Design the small gear on the motor shaft of a toy drone's rotor drive. Distances run from the motor's front face along its shaft.

The shaft is 1.0 mm across and 3.0 mm long, with a knurl of 1.06 mm from 0.9 to 2.7. A boss of 2.5 mm across stands 0.4 mm off the motor's face and must not be rubbed.

The mating gear is acetal: 49 teeth, module 0.3, 20° pressure angle, profile shift -0.3. Its axis is 9.0 mm away, give or take 0.1. Its teeth lie between 0.7 and 2.1, and move 0.3 mm nearer the motor in flight. The ratio must be 4.45.

The motor turns at up to 36,000 rpm and gives 3.2 mN·m when stalled. The joint must not slip. Volume: 800,000 a year.

A ratio of 4.45 against 49 teeth means 11 teeth. So few would be undercut at the root, so the profile is shifted by +0.3, which matches the gear's -0.3 and keeps the centre distance at 9.0 mm. The root circle is then 2.6 mm, leaving 0.8 mm of wall round the shaft.

At stall a tooth takes 3.2 / 1.65 = 1.9 N over the 1.2 mm that still meshes in flight, about 18 MPa. Nylon carries that and runs well on acetal, and moulding suits the volume.

The bore is 0.98 mm, pressed on the knurl. It is blind: the shaft's end meets its floor, so the worker presses until it stops, and the pinion then stands 0.2 mm clear of the motor's boss. The closed end is 0.7 mm thick and takes the gate in its middle, where nothing touches it.

CAD program (FreeCAD, mm):

```python
"""Pinion. Its bore is blind: pressed home, it stands clear of the motor's boss.
The motor's front face lies at z = 10.1 and its shaft points down, toward -z."""

import math
import FreeCAD as App
import Part
from FreeCAD import Vector

DRAFT = 1  # degrees, for a post that is given no other; here each has its own
DOWN = -1
MODULE = 0.3
PINION_TEETH = 11
PRESS = 0.04
MOTOR_SHAFT = 1
MOTOR_REACH = 3
MOTOR_FACE = 10.1
PINION_FORM = (0.3, 1, 0.02)
DEDENDUM = 1.45
PINION_Z, PINION_W, PINION_END = 7, 2.5, 6.4


def post(d, root, tip, draft=DRAFT):
    """A round post or core pin on the z axis, d across at its tip and wider toward its root."""
    height = abs(tip - root)
    wide = d / 2 + height * math.tan(math.radians(draft))
    base, axis = Vector(0, 0, root), Vector(0, 0, tip - root)
    return Part.makeCone(wide, d / 2, height, base, axis) if draft else Part.makeCylinder(d / 2, height, base, axis)


def lead_in(d, z, way, size=0.25):
    """The chamfer at the mouth of a bore that runs from z along way."""
    return post(d - 0.1, z, z + way * (size + 0.05), 45)


def teeth(count, shift, addendum, thinning):
    """A spur gear's outline: 20 degree involute flanks, with a tooth on the x axis."""
    pitch, angle = MODULE * count / 2, math.radians(20)
    base, root, tip = pitch * math.cos(angle), pitch + MODULE * (shift - DEDENDUM), pitch + MODULE * (shift + addendum)
    involute = lambda a: math.tan(a) - a
    thickness = MODULE * (math.pi / 2 + 2 * shift * math.tan(angle)) - thinning
    half = lambda r: thickness / (2 * pitch) + involute(angle) - involute(math.acos(min(base / r, 1)))
    point = lambda r, a: Vector(r * math.cos(a), r * math.sin(a), 0)
    edges, step = [], 2 * math.pi / count
    for k in range(count):
        rising, falling = ([point(r, k * step + way * half(r)) for r in (root, (root + tip) / 2, tip)] for way in (-1, 1))
        following = point(root, (k + 1) * step - half(root))
        edges += [Part.Arc(*rising).toShape(), Part.LineSegment(rising[2], falling[2]).toShape(),
                  Part.Arc(*falling[::-1]).toShape(), Part.LineSegment(falling[0], following).toShape()]
    return Part.Face(Part.Wire(edges))


bore, top = MOTOR_SHAFT - PRESS / 2, PINION_Z + PINION_W
outline = teeth(PINION_TEETH, *PINION_FORM)
outline.translate(Vector(0, 0, PINION_Z))
part = outline.extrude(Vector(0, 0, PINION_W))
part = part.fuse(post(2.2, PINION_Z, PINION_END, 5)).removeSplitter()
part = part.cut(post(bore, top, MOTOR_FACE - MOTOR_REACH, 0)).cut(lead_in(bore, top, DOWN, 0.15))

result = part.removeSplitter()
Part.show(result)
```
